Four decks of plug-in units, 54.5 mm apart, are tied together at their left ends by one plate, which also fixes the shelf in its cabinet. Datum: left edge of the lowest deck's top, at the cabinet's front; mm.

- Deck flanges take 3 mm rivets 7 below each deck, at depths 60, 200 and 330.
- The cabinet's jamb is 13.5 outward, with M3 threads at depth 17, at 11, 22 and 33 above each of the lower three decks. The shelf slides in past it from the front.
- Supports with M5 threads end 2 outward at depth 350, 18.5 above the same decks.
- Each unit locks by a spring barb, 3 to 8 above its deck, that catches at depth 55.3 and springs out past the deck's edge.
- The top unit is 37.5 high.
- Twelve 2 kg units and a controller to carry.
- 2,000 a year.

The plate has to lie against the decks and also reach the jamb, so it steps outward near the front. From depth 372 to 24 it runs along the deck flanges. There it steps out 11.5 mm and runs forward as an ear, whose outer face is 0.5 mm short of the jamb. That is room to slide the shelf in, and the screws close it.

Material is 1.5 mm galvanised DX51D, punched on the turret and folded. Twelve 3.2 mm holes take the deck rivets, nine of 3.6 mm the jamb screws and three of 5.5 mm the rear bolts, so the weight is held at both ends of the depth.

For the barbs there are four windows, 23 x 8 mm, from 1 to 9 mm above each deck, so the 5 mm spring has room above and below. The front edge of each window is at depth 54.3, which gives the barb 1 mm to click in behind it. The plate ends level with the top of the upper unit.

The model, in CadQuery:

```python
"""Left shelf side."""

import cadquery as cq

WIDTH = 600
T = 1.5
BORDER = 21
OUTSIDE = WIDTH / 2
JAMB = OUTSIDE - BORDER
FIT = 0.5                                   # at each side of what goes into the coated shell; its fixings draw it up
ROW = 54.5
DECK_END = 372
DECKS = [649 + k * ROW for k in range(4)]   # three rectifier rows and the controller row
SHELF = 265.5
RECESS = 24
SIDE_DROP = 13
EAR_Y, EAR_HEIGHTS = 17, (11, 22, 33)       # three screws at each end of a rectifier row
FIXING_H, FIXING_Y = 18.5, 350              # and a bolt at the rear
DECK_RIVETS, DECK_RIVET_DROP = (60, 200, 330), 7
SEAT_Y = 54.3
SEAT_L = 23
SEAT_H = 9
CONTROLLER_H = 37.5

FIXINGS = [deck + FIXING_H for deck in DECKS[:3]]
EAR_SCREWS = [deck + h for deck in DECKS[:3] for h in EAR_HEIGHTS]

rows, step = [z - DECKS[0] for z in DECKS], JAMB - FIT - T - SHELF
top = rows[3] + CONTROLLER_H
middle = (top - SIDE_DROP) / 2


def bend_edge(x, y):
    """The upright edge at a corner of the section."""
    return cq.selectors.NearestToPointSelector((x, y, middle))


# the joggled sheet, bent at an inside radius of T
side = (
    cq.Workplane("XY", origin=(0, 0, -SIDE_DROP))
    .polyline([
        (0, DECK_END), (0, RECESS), (-step, RECESS), (-step, 2),
        (-step - T, 2), (-step - T, RECESS + T), (-T, RECESS + T), (-T, DECK_END),
    ])
    .close()
    .extrude(top + SIDE_DROP)
    .edges(bend_edge(0, RECESS) + bend_edge(-step - T, RECESS + T))
    .fillet(2 * T)
    .edges(bend_edge(-T, RECESS + T) + bend_edge(-step, RECESS))
    .fillet(T)
)

# ear screws, rear bolts and deck rivets
for points, d in (
    ([(EAR_Y, z - DECKS[0]) for z in EAR_SCREWS], 3.6),
    ([(FIXING_Y, z - DECKS[0]) for z in FIXINGS], 5.5),
    ([(y, z - DECK_RIVET_DROP) for y in DECK_RIVETS for z in rows], 3.2),
):
    side = side.cut(cq.Workplane("YZ").pushPoints(points).circle(d / 2).extrude(-step - T))

# seat slots
seats = (
    cq.Workplane("YZ")
    .pushPoints([(SEAT_Y + SEAT_L / 2, z + (1 + SEAT_H) / 2) for z in rows])
    .rect(SEAT_L, SEAT_H - 1)
    .extrude(-T)
)

result = side.cut(seats)
```
